Each side of our indoor drone shows a blue light, but its lamp is on the edge of a circuit board inside. Bring that light out to the side. There are two per drone, so 400,000 a year, and one shape should serve both sides.

Measure x outward from the drone's middle, y along it, and z up from the table. The board's edge is at x 10.5, between z 22.5 and 23.3. A housing on the frame, open at the top, runs out to x 16.5; it is about 10 mm long at its tip, and its pocket will be cut to fit your part. A cover closes it at z 25 and reaches x 16.8. A screw of 1.4 mm stands in the housing at x 14.4, y 4.8, and needs plastic round it.

The lens must stay in when pulled or knocked. Dry rooms only.

A solid light pipe does the job in one piece: clear polycarbonate, injection moulded, 6.6 mm long, 5 mm wide and 2.7 mm thick. Its inner face stands 0.5 mm from the board's edge. Its tip reaches x 17.6, which is 0.8 mm beyond the cover, so the light shows from the side and from above. The tip's corners are rounded to 1.5 mm, as fingers touch them.

To keep it from being pulled out, a flange 1.9 mm thick widens it to 6.4 mm inside the housing. The cover lies 0.2 mm above it and traps it, so it needs no glue. A wider flange would take the plastic from round the screw: at 3.2 mm from the middle, it leaves 0.9 mm to the screw's thread for the pocket's wall and play. The lens is symmetrical about its length, so the same piece turned round fits the other side.

The model, in build123d:

```python
"""Side lens."""

import functools
from build123d import *

RIM_Z = 25
PLAY = 0.1
LEAD_IN = 0.3
EAR_R = 1.5
LAMP_W, LAMP_Z, LAMP_IN_X, LAMP_OUT_X = 5, 22.1, 11, 17.6
LAMP_FLANGE_W, LAMP_FLANGE_X, LAMP_FLANGE_T = 6.4, 13.3, 1.9


@functools.cache
def make_side_lens():
    """A light pipe from the circuit board's edge out past the housing's tip; x runs outward from the drone's middle, and z = 0 is the lens's underside, 22.1 mm above the table."""
    with BuildPart() as lens:
        with BuildSketch() as outline:
            with Locations(((LAMP_IN_X + LAMP_OUT_X) / 2, 0)):
                Rectangle(LAMP_OUT_X - LAMP_IN_X, LAMP_W)
            fillet(outline.vertices().group_by(Axis.X)[-1], EAR_R)
            with Locations((LAMP_FLANGE_X + LAMP_FLANGE_T / 2, 0)):
                RectangleRounded(LAMP_FLANGE_T, LAMP_FLANGE_W, LEAD_IN)
        extrude(amount=RIM_Z - LAMP_Z - 2 * PLAY)
    return lens.part


result = make_side_lens()
```
